The toy's tail is wagged by a fork. This part turns on an upright post, takes its drive from a pinion above, and moves the fork from side to side.

Heights are from the top of the pillar on which it rests:
- Post: 4 mm diameter, up to 7.1 mm.
- Fork: between 0.5 and 3.3 mm. It pivots 17.7 mm behind the post and must swing ±12°. Its slot will be cut to suit this part.
- Pinion: 12 teeth, module 0.8, 20°, on a level shaft crossing above the post at 12.55 mm. It lies 6 to 10 mm from the post's axis. This part turns at 12/20 of its speed.
- The shaft carries a 6.2 mm sleeve over the post.

If the tail is held, up to 0.125 N m arrives here before the drive slips. One per toy, 100,000 yearly.

Two jobs meet on one axis, so I join them in one acetal moulding: a crown wheel on top and an eccentric below.

The speed ratio asks for 20 face teeth of module 0.8, at 8 mm pitch radius. With the tail held, 0.125 / 0.008 = 16 N acts on a tooth. On its 1.8 mm length that makes roughly 30 MPa at the root, which acetal bears.

For ±12° at 17.7 mm the eccentric needs a throw of 17.7 × sin 12° = 3.7 mm. It must also enclose the 6.6 mm hub: 3.7 + 3.3 = 7.0 mm, so its radius is 7.1 mm. I hollow it from below to a 1.5 mm wall, which avoids sink marks.

The wheel's plate starts 0.5 mm above the fork. The hub continues upward to 0.3 mm below the shaft's sleeve. A rising wheel can meet the pinion's tips even sooner, as they stand 0.24 mm above the roots of its teeth. Pinion and sleeve thus keep the wheel down on its post, so it needs no clip or screw. The bore is 4.24 mm.

The part in FreeCAD (millimetres):

```python
"""Tail wheel. A crown wheel with an eccentric under it, which wags the tail's fork.
Z runs up the post's axis, and the top of the pillar lies at Z = 45.7."""

import math
import FreeCAD as App
import Part
from FreeCAD import Vector

WALL = 1.6
DRAFT = 1.0
PLAY = 0.24
LEAD = 0.3  # lead-in chamfer
PINION = 10
WHEEL = 32
SLOW = 0.8
SLOW_STEP = SLOW * (PINION + WHEEL) / 2
HIP = (40, 60)
CRANK = (HIP[0] - SLOW_STEP, HIP[1])
REAR_WAY = 152
TAIL_WAY = 222
BIG = 24
SMALL = 18
SLEEVE_D = 6.2
TAIL_PINION, TAIL_WHEEL, TAIL_THROW, TAIL_CAM_D, TAIL_POST, FORK_W = 12, 20, 3.7, 14.2, 4, (46.2, 49)


def along(start, distance, angle):
    return start[0] + distance * math.cos(math.radians(angle)), start[1] + distance * math.sin(math.radians(angle))


def meshed(phase, teeth, other_teeth, way):
    """The angle of a gear that lies along way from its mate."""
    return way + 180 - 180 / other_teeth - (phase - way) * teeth / other_teeth


REAR_IDLER = along(CRANK, SLOW * (SMALL + BIG) / 2, REAR_WAY)
TAIL_SHAFT = along(REAR_IDLER, SLOW * SMALL, TAIL_WAY)
CRANK_ANGLE = -90
REAR_IDLER_ANGLE = meshed(CRANK_ANGLE, BIG, SMALL, REAR_WAY)
TAIL_SHAFT_ANGLE = meshed(REAR_IDLER_ANGLE, SMALL, SMALL, TAIL_WAY)
TAIL_WHEEL_PHASE = -90 + (TAIL_SHAFT_ANGLE + 90) * TAIL_PINION / TAIL_WHEEL + 180 / TAIL_WHEEL
TAIL_CROWN_W = TAIL_SHAFT[1] - SLOW * TAIL_PINION / 2


def faceted(*rings):
    """A solid with flat faces through rings of corners."""
    faces = [rings[0][::-1], rings[-1]]
    for low, high in zip(rings, rings[1:]):
        for a, b, c, d in zip(low, [*low[1:], low[0]], [*high[1:], high[0]], high):
            faces.append([a, b, c, d])
    return Part.Solid(Part.Shell([Part.Face(Part.makePolygon([*f, f[0]])) for f in faces]))


def peg(at, d, z0, z1, draft=DRAFT):
    """A round post or hole, d across at z0, with draft toward z1."""
    height, base, way = abs(z1 - z0), Vector(at[0], at[1], z0), Vector(0, 0, z1 - z0)
    if draft:
        return Part.makeCone(d / 2, d / 2 - height * math.tan(math.radians(draft)), height, base, way)
    return Part.makeCylinder(d / 2, height, base, way)


def crown_teeth(module, count, pitch_z, inner, outer, phase=0.0, tall=0.7, thinned=(0.14, 0.3)):
    """Face teeth that stand up round Z, tall modules over their pitch plane pitch_z, and thinned at the pitch circle and at their ends."""
    low, high = pitch_z - 1.5 * module, pitch_z + tall * module

    def flanks(r, thin):
        return [Vector(r, side * (module * (math.pi / 4 - thin) - (z - pitch_z) * math.tan(math.radians(20))), z)
                for side, z in ((-1, low), (1, low), (1, high), (-1, high))]

    tooth = faceted(flanks(inner, thinned[1]), flanks(module * count / 2, thinned[0]), flanks(outer, thinned[1]))
    return [tooth.rotated(Vector(0, 0, 0), Vector(0, 0, 1), phase + k * 360 / count) for k in range(count)]


r, root, under, foot = SLOW * TAIL_WHEEL / 2, TAIL_CROWN_W - 1.3 * SLOW, FORK_W[1] + 0.5, FORK_W[0] - 0.5

cam = peg((TAIL_THROW, 0), TAIL_CAM_D, under + 0.8, foot, 0)
cam = cam.cut(peg((TAIL_THROW, 0), TAIL_CAM_D - 3, foot, under - 0.2))

crown = Part.makeCylinder(r + 1.3, root - under, Vector(0, 0, under))
crown = crown.cut(Part.makeCone(r - 1.1, r - 0.9, root - under - WALL, Vector(0, 0, under + WALL)))

post = peg((0, 0), TAIL_POST + 2.6, foot, TAIL_SHAFT[1] - SLEEVE_D / 2 - 0.3, 0)
teeth = crown_teeth(SLOW, TAIL_WHEEL, TAIL_CROWN_W, r - 0.6, r + 1.2, TAIL_WHEEL_PHASE)
wheel = cam.multiFuse([crown, post, *teeth]).removeSplitter()

# bore for the post, with a lead-in at its mouth
bore_d = TAIL_POST + PLAY
wheel = wheel.cut(peg((0, 0), bore_d, foot, TAIL_SHAFT[1], 0))
wheel = wheel.cut(Part.makeCone(bore_d / 2 + LEAD, bore_d / 2, LEAD, Vector(0, 0, foot)))

result = wheel.removeSplitter()
Part.show(result)
```
